On a drone, the GPS receiver and its compass stand on a short mast. This is the piece between the mast's hinge fitting and the receiver's seat.

- Both fittings have a 5.1 mm bore, 11 mm deep, and face each other 55 mm apart. The lower joint is bonded.
- The upper joint must release with one M3 grub screw, which presses from the side 5 mm inside the seat's bore. The receiver must always go back pointing the same way.
- Receiver and seat weigh 32 g, with their centre about 74 mm above the lower fitting.
- Rotors excite the mast at up to 108 Hz; its own frequency must be higher.
- The compass sits just above the top end, so the piece must not be magnetic.
- It is handled daily, outdoors, and folded for transport. One per aircraft, 120 a year.

Frequency settles the material. A 5 mm rod has a second moment of 30.7 mm⁴. In steel, 3 × 193,000 × 30.7 / 74³ gives 44 N/mm, and with 32 g about 185 Hz on a rigid foot. The same rod in aluminium would come to about 110 Hz, right at the rotors' 108 Hz. The foot will lower the real figure, so the margin is needed.

Ordinary steel would disturb the compass. Stainless 316 is practically non-magnetic, and it does not rust where hands and dew wear a coating off.

The rod is sawn from drawn bar to 77 mm: 55 mm free and 11 mm in each fitting. Drawn bar already has the diameter for the bores, so nothing is turned.

A flat, 0.4 mm deep and 5 mm long, is milled 71 mm from the lower end. The grub screw lands on it, which sets the compass's heading each time and keeps burrs out of the bore.

The part in build123d (millimetres):

```python
"""Mast rod."""

from build123d import *

HINGE_Z = 288
KNUCKLE_TOP = 28
MAST_D = 5
MAST_GRIP = 11
PUCK_Z = 386
PUCK_SEAT_L = 15
SEAT_GRUB_Z = -10
MAST_FLAT = 0.4
MAST_FLAT_L = 5
UP = (Align.CENTER, Align.CENTER, Align.MIN)
MAST_FROM = KNUCKLE_TOP - MAST_GRIP
MAST_L = PUCK_Z - PUCK_SEAT_L + MAST_GRIP - HINGE_Z - MAST_FROM
MAST_FLAT_Z = PUCK_Z + SEAT_GRUB_Z - HINGE_Z - MAST_FROM

with BuildPart() as rod:
    Cylinder(MAST_D / 2, MAST_L, align=UP)
    with Locations((MAST_D - MAST_FLAT, 0, MAST_FLAT_Z)):  # the flat keeps the compass pointing ahead
        Box(MAST_D, MAST_D, MAST_FLAT_L, mode=Mode.SUBTRACT)

result = rod.part
```
